Two circuit boards in a robot lie under a slot that opens when its table rises, and drinks can splash in. Each board needs a roof; that is 3,000 a year. The board measures 120 × 100 mm. From its middle, four posts with M3 threads stand at ±55 and ±45, 35 mm above the board, higher than all plugs and parts. Cables leave the plugs upward and then sideways under the roof.

An outer cover slopes down over one corner. There are 8 mm of room above the posts themselves, but only 4 at 12 mm beyond the board's edges. The boards carry up to 59 V and give off some heat, so air must pass, and the roof must not feed a fire. Fitters want to see the status lamps without taking it off.

A flat sheet on the posts is enough, since water comes from above and the open sides let air and cables through. It reaches 10 mm past the board on every side, so drips fall clear of the edge: 140 × 120 mm, with corners rounded by 10.

Clear polycarbonate of a V0 grade shows the lamps and goes out by itself if it catches fire. It also doesn't conduct if a post works loose. At 2 mm it fits under the sloping cover and is stiff enough over 110 mm between posts.

Four 3.4 mm holes match the posts. The liquid threadlocker on the robot's other screws would crack polycarbonate round the holes, so these four M3 × 8 screws must have a dry nylon patch instead. The model doesn't have these screws yet. With no bends or threads, each sheet, holes included, comes off a steel-rule die. That is a cheap tool at this number and leaves no machining.

CAD program (build123d, mm):

```python
"""Board cover. A roof against what is splashed or dropped in under the raised table."""

from build123d import *

SHEET = 2
COVER_LAP = 10
BOARD, BOARD_POSTS = (120, 100), [(x, y) for x in (-55, 0, 55) for y in (-45, 45)]
CLEAR = {3: 3.4, 4: 4.5, 5: 5.5, 6: 6.6, 8: 9, 10: 11}
COVER_POSTS = [at for at in BOARD_POSTS if at[0]]  # their screws must have a dry nylon patch, since liquid threadlocker cracks polycarbonate

with BuildPart() as cover:
    with BuildSketch():
        RectangleRounded(BOARD[0] + 2 * COVER_LAP, BOARD[1] + 2 * COVER_LAP, COVER_LAP)
        with Locations(*COVER_POSTS):
            Circle(CLEAR[3] / 2, mode=Mode.SUBTRACT)
    extrude(amount=SHEET)

result = cover.part
```
